A vertical ball screw in a robot's leg turns in two angular contact bearings, set into the underside of an aluminium bridge. The bearings must not drop out when the screw is pulled down. The screw's axis is the datum.

- Lower bearing: 28 mm outside; its outer ring's face is 23.2 to 28 mm across and stands 0.1 mm proud of the bridge.
- Bridge underside: 36 × 60 mm, with two M4 threads at ±24 mm on its long centre line.
- A 20 mm brake hub turns on the screw and passes through.
- The brake body, 56 mm across with a 20.4 mm bore, is screwed on below by the same two threads. Its face must lie 2.5 to 4 mm under the bridge.
- Downward pull: 1,900 N at worst.

Two are needed each year.

A flat plate between bridge and brake does this, cut from 3 mm sheet. That thickness puts the brake's face where its hub needs it.

The 24 mm hole leaves the bearing's outer ring covered by 2 mm all round and clears the turning hub by 2 mm. Since the bearing stands 0.1 mm proud, the plate clamps it as soon as the screws are tight.

On its own, a 3 mm plate with such a large hole would bend under 1,900 N. It doesn't have to carry that alone: the brake's body lies flat behind it, reaches in past the ring, and passes the pull on to the two M4 screws, 950 N each.

The outline is 34 × 58 mm with 10 mm corners, 1 mm inside the bridge's edges, and the screw holes are 4.5 mm. I take 304 stainless because the cut edges then need no coating beside the brake.

The part in CadQuery (millimetres):

```python
"""Screw retainer."""

import cadquery as cq

CLEARANCE = {3: 3.4, 4: 4.5, 5: 5.5, 6: 6.6, 8: 9, 10: 11, 12: 13.5}
BRIDGE_W = 36
RETAINER_T = 3
RETAINER_SCREWS = [(0, 24), (0, -24)]

plate = (
    cq.Workplane("XY")
    .rect(BRIDGE_W - 2, 58)
    .extrude(RETAINER_T)
    .edges("|Z")
    .fillet(10)
    .cut(cq.Workplane("XY").circle(12).extrude(RETAINER_T))
    .cut(cq.Workplane("XY").pushPoints(RETAINER_SCREWS).circle(CLEARANCE[4] / 2).extrude(RETAINER_T))
)

result = plate
```
